Ring that turns with a plain 30 mm shaft (h6 to h9) inside a sealed ball bearing. All positions run along the shaft from the middle of the ball row, plus toward the locking collar.

1. It slides over the shaft by hand before locking.
2. It carries nine 9.525 mm balls on a 46 mm circle, with half of 0.025 mm radial clearance on this side. The worst ball presses with 6.3 kN; thrust is 2.8 kN either way.
3. Seal lips of 39.8 mm free diameter wipe it at about 7.2 mm on both sides, and need 0.1 to 0.45 mm of squeeze a side. Covers with a 41 mm bore stand at 8.3 to 8.6 mm and must not touch.
4. The collar's round recess is 1 mm off the shaft's axis. It is 35.8 mm across near its mouth at 10.8 mm, widening at 5 degrees a side to 36.5 mm at its floor at 14.8 mm, with 0.5 mm corners. Turning the collar must wedge it on this ring.
5. Speed up to 3,000 rpm; 30,000 rings a year.

Balls, lips and collar all bear on this ring, so it is 100Cr6 throughout: turned from a forged blank, hardened, then ground in bore, raceway and lands. The bore is 30.01 mm, which clears the largest h6 shaft.

The raceway has a 4.95 mm radius and leaves 3.2 mm of wall. The lands beside it are 40.3 mm across. That squeezes each lip by 0.25 mm a side and clears the covers by 0.35 mm. The rear land runs to -9 mm, so the lip does not work at its very edge.

At the front a cam fills the collar's recess with 0.5 mm of play a side. It is 35.5 mm across at its end, also 1 mm off centre, and undercut by the same 5 degrees, so the locked collar cannot pull off. Its edge is rounded 0.6 mm to clear the recess's corner. The price is a thin side: about 1.4 mm of wall at the cam's root.

The model, in CadQuery:

```python
"""Inner ring."""

from math import radians, tan
import cadquery as cq

RING_W = 18
CHAMFER = 0.4
BORE = 30.01  # 30 +0.018/0, to slide over an h6 to h9 shaft
BALL_D = 9.525
PITCH_D = 46
RACE_R, RADIAL_PLAY = 4.95, 0.025  # 0.52 of the ball; clearance C3
LAND_D = 40.3
CAM_Z, CAM_END, CAM_D, CAM_OFFSET, CAM_UNDERCUT = 10.6, 14.8, 35.5, 1, 5
CAM_ROOT_R, CAM_EDGE_R = 0.5, 0.6  # inside corners of cam and recess; the cam's edge is rounded more, to clear them


def race_centre(side):
    """Radius of the centre of a raceway's arc: side is 1 for the outer ring, -1 for the inner."""
    return PITCH_D / 2 + side * (BALL_D / 2 + RADIAL_PLAY / 4 - RACE_R)


def cam_cone(play, start, edge_r):
    """The undercut eccentric, widest at its end; play widens it to the collar's recess."""
    r, length = CAM_D / 2 + play, CAM_END - start
    return (
        cq.Workplane("XZ", origin=(0, CAM_OFFSET, start))
        .polyline([(0, 0), (r - length * tan(radians(CAM_UNDERCUT)), 0), (r, length), (0, length)])
        .close()
        .revolve(360, (0, 0), (0, 1))
        .edges(">Z")
        .fillet(edge_r)
    )


race = (
    cq.Workplane("XZ")
    .moveTo(race_centre(-1), 0)
    .circle(RACE_R)
    .revolve(360, (0, 0), (0, 1))
)

ring = (
    cq.Workplane("XY", origin=(0, 0, -RING_W / 2))
    .circle(LAND_D / 2)
    .extrude(RING_W / 2 + CAM_Z)
    .edges("%CIRCLE")
    .chamfer(CHAMFER)
    .cut(race)
    .union(cam_cone(0, CAM_Z, CAM_EDGE_R))
)
ring = ring.edges(cq.selectors.NearestToPointSelector((0, CAM_OFFSET, CAM_Z))).fillet(CAM_ROOT_R)
ring = ring.faces(">Z").workplane(origin=(0, 0, CAM_END)).hole(BORE)

# The bore's edge is the smaller circle on each end face
result = ring.faces("<Z or >Z").edges(cq.selectors.RadiusNthSelector(0)).chamfer(CHAMFER)
```
